Needed: the upper half of the joint between a portal's cross beam and its post, in a sheet loading gantry.

- Above: a 200 mm wide square-tube beam, running along x over the joint's centre (datum)
- Below: a post cap, 1000 x 380 x 10 mm, with 17.5 mm holes at x = ±450, y = ±150
- M16 x 30 bolts come up through the cap. One fitter on a ladder tightens them from below.
- Ribs rise beside the beam at x = -235 and +205, out to y = ±185.
- Load: 15 kN down, plus 1 kN m that tips the beam about x
- The beam arrives painted, and is lifted on and off by forklift.
- 240 a year

One fitter can't hold a nut beside the beam and turn a bolt below it, so the flange itself carries the threads. A bolt 30 mm long passes the 10 mm cap and leaves 20 mm. That sets the thickness: 20 mm gives M16 a thread of 1.25 diameters in mild steel.

The load hardly matters. Across the 300 mm bolt spacing, 1 kN m pulls 3.3 kN on two bolts.

The outline matches the cap, 1000 x 380 mm with 20 mm corners, so the faces bear fully and the ribs' feet at 185 mm still have 5 mm for a weld.

It is laser cut from S235, welded under the beam, tapped and painted.

CAD program (FreeCAD, mm):

```python
"""Beam flange."""

import FreeCAD as App
import Part
from FreeCAD import Vector

FOOT_R = 20
CAP_L = 1000
CAP_W = 380
FLANGE_T = 20
CAP_BOLTS = (900, 300)
BOTH = (-1, 1)


def grid(dx, dy, x=0, y=0):
    return [(x + i * dx / 2, y + j * dy / 2) for i in BOTH for j in BOTH]


def holes(spots, d):
    """Round holes through the flange."""
    return [Part.makeCylinder(d / 2, t, Vector(x, y, -t / 2)) for x, y in spots]


length = CAP_L
width = CAP_W
t = FLANGE_T
corner = FOOT_R

piece = Part.makeBox(length, width, t, Vector(-length / 2, -width / 2, -t / 2))
upright = [
    e for e in piece.Edges
    if abs(e.BoundBox.ZLength - t) < 0.01 and e.BoundBox.XLength < 0.01 and e.BoundBox.YLength < 0.01
]
piece = piece.makeFillet(corner, upright)
piece = piece.cut(holes(grid(*CAP_BOLTS), 16))

result = piece
Part.show(result)
```
